- The backbone of a child's hand-held remote: circuit board on its face, battery holder on its back, antenna at the top.
- Datum: middle of the lower edge; x across, y up.
- Board: 30 x 29 mm, centred at (-2, 16), on two strips of foam tape, 5 x 23 mm, at x -14.5 and 13.
- Battery holder: 58 x 32 mm, from y 0 to 32, on two tape pads, 16 x 24 mm, at x ±13. It stands 1 mm off the plate.
- Antenna: clamped by an M2 screw at (0, 34.2), whose lock nut is 4 mm across flats and lies behind.
- A cable tie, 2.5 mm wide, goes round everything at x -7.6.
- Loads: thumbs on 1.6 N buttons, knocks on a 110 mm antenna.
- The remote stays within 70 x 50 mm. 20,000 a year.

Nothing here needs depth, only a stiff sheet that tape sticks to, so it is 2 mm plywood, cut by laser.

The body is 54 x 32 mm. It backs all four pads fully and ends 2 mm short of the battery holder at each side. The corners are rounded to 2.5 mm for the hand.

The antenna's screw can't go inside that rectangle, because its nut would meet the battery holder. A round ear of 9.5 mm radius therefore rises above the top edge to y 38.5. With the screw at y 34.2, a nut turned flat towards the holder clears it by 0.2 mm. The 2.2 mm hole keeps 3.2 mm of wood above it.

The screw passes through to its nut and doesn't bite in the wood, since a thread in 2 mm plywood would strip when the antenna is knocked.

The model, in build123d:

```python
"""Remote plate."""

from build123d import *

PLY = 2
HOLDER_W = 32
SCREW_HOLE = 2.2
REMOTE_PLATE, REMOTE_PLATE_R = (54, HOLDER_W), 2.5
EAR_R, EAR_Y, REMOTE_SCREW_Y = 9.5, 29, 34.2

with BuildPart() as plate:
    with BuildSketch():
        RectangleRounded(*REMOTE_PLATE, REMOTE_PLATE_R, align=(Align.CENTER, Align.MIN))
        with Locations((0, EAR_Y)):
            Circle(EAR_R)
        with Locations((0, REMOTE_SCREW_Y)):
            Circle(SCREW_HOLE / 2, mode=Mode.SUBTRACT)
    extrude(amount=PLY)

result = plate.part
```
